- Needed: 100,000 a year, one on each coreless motor of a micro servo.
- Distances are from the motor's front face, outward along the shaft.
- Shaft: 0.7 mm, 5.5 mm long. Eight knurl ridges, 0.76 mm across, run from 1.25 to 3.25 mm. The motor's bush ends at 0.6 mm and must not be touched.
- Mating gear: acetal, 32 teeth, module 0.25, 20 degrees, profile shift -0.5, tip 8.3 mm, root 7.1 mm, teeth thinned by 0.07 mm. It lies from 1.6 to 2.8 mm, give or take the end float of both shafts.
- Centres: 4.84 mm, wandering from 4.81 to 4.95 mm.
- The gear is slid into mesh from the shaft's free end.
- Reduction: at least 4.5:1.
- 0.39 mN m at stall, reversing; 72,000 rpm unloaded; no grease.

A reduction of 4.5:1 from 32 teeth allows 7 teeth at most, and 7 gives 4.57:1. Six would shrink the root by 0.25 mm and leave under 0.2 mm of wall round the shaft. With 7, the root is 1.3 mm across and the wall 0.31 mm.

So few teeth would be badly undercut at standard proportions. A profile shift of +0.5 thickens them at the root. The tip is 2.4 mm, which clears the gear's root by 0.09 mm at 4.84 mm centres.

I mould it in PA6: tough enough to press over a knurl, light at 72,000 rpm, and unlike the acetal it meshes with. The tooth force is 0.39 / 0.875 = 0.45 N.

The length is 2.9 mm, from 0.8 to 3.7 mm. It covers the whole knurl, clears the bush by 0.2 mm and overlaps the gear by at least 0.65 mm of full tooth at each side for float. The outer end is chamfered to lead the gear in. The 0.68 mm bore has a small taper at the motor's end for the press.

The part in CadQuery (millimetres):

```python
"""Pinion. z = 0 is its outer end, 3.7 mm from the motor's front face; z runs toward the motor."""

import math
import cadquery as cq

MODULE = 0.25
PRESSURE_ANGLE = 20
PROFILE_SHIFT = 0.5
ROOT_R = 0.06
PINION_TEETH = 7
PINION_D = 2.4
PINION_ROOT_D = 1.3
PINION_L = 2.9
PINION_BORE = 0.68
PINION_CHAMFER, PINION_MOUTH = 0.25, 0.05  # they lead the gear into mesh and the shaft into the bore


def spur_outline(teeth, shift, tip_d, root_d, backlash):
    """Involute teeth, the first on +x."""
    alpha = math.radians(PRESSURE_ANGLE)
    pitch_r = MODULE * teeth / 2
    base_r, root_r, tip_r = pitch_r * math.cos(alpha), root_d / 2, tip_d / 2
    thickness = MODULE * (math.pi / 2 + 2 * shift * math.tan(alpha)) - backlash

    def polar(r, tooth, offset=0.0):
        angle = 2 * math.pi * tooth / teeth + offset
        return r * math.cos(angle), r * math.sin(angle)

    def flank(r, side, tooth):
        roll = math.acos(min(base_r / r, 1))
        half = thickness / (2 * pitch_r) + math.tan(alpha) - alpha - math.tan(roll) + roll
        return polar(r, tooth, side * half)

    mid_r = 0.6 * base_r + 0.4 * tip_r
    outline = cq.Workplane("XY").moveTo(*flank(root_r, -1, 0))
    for k in range(teeth):
        outline = (
            outline.lineTo(*flank(base_r, -1, k))
            .threePointArc(flank(mid_r, -1, k), flank(tip_r, -1, k))
            .threePointArc(polar(tip_r, k), flank(tip_r, 1, k))
            .threePointArc(flank(mid_r, 1, k), flank(base_r, 1, k))
            .lineTo(*flank(root_r, 1, k))
            .threePointArc(polar(root_r, k + 0.5), flank(root_r, -1, k + 1))
        )
    return outline.close()


r = PINION_D / 2
pinion = (
    spur_outline(PINION_TEETH, PROFILE_SHIFT, PINION_D, PINION_ROOT_D, 0)
    .extrude(PINION_L)
    .edges("|Z")
    .filter(lambda e: math.hypot(e.Center().x, e.Center().y) < PINION_ROOT_D / 2 + 0.001)
    .fillet(ROOT_R)
)
chamfer = (
    cq.Workplane("XZ")
    .polyline([(r - 2 * PINION_CHAMFER, 0), (2 * r, 0), (2 * r, PINION_CHAMFER + r / 2)])
    .close()
    .revolve(360, (0, 0, 0), (0, 1, 0))
)

result = (
    pinion.cut(chamfer)
    .faces(">Z")
    .workplane(origin=(0, 0, PINION_L))
    .cskHole(PINION_BORE, PINION_BORE + 2 * PINION_MOUTH, 20)
)
```
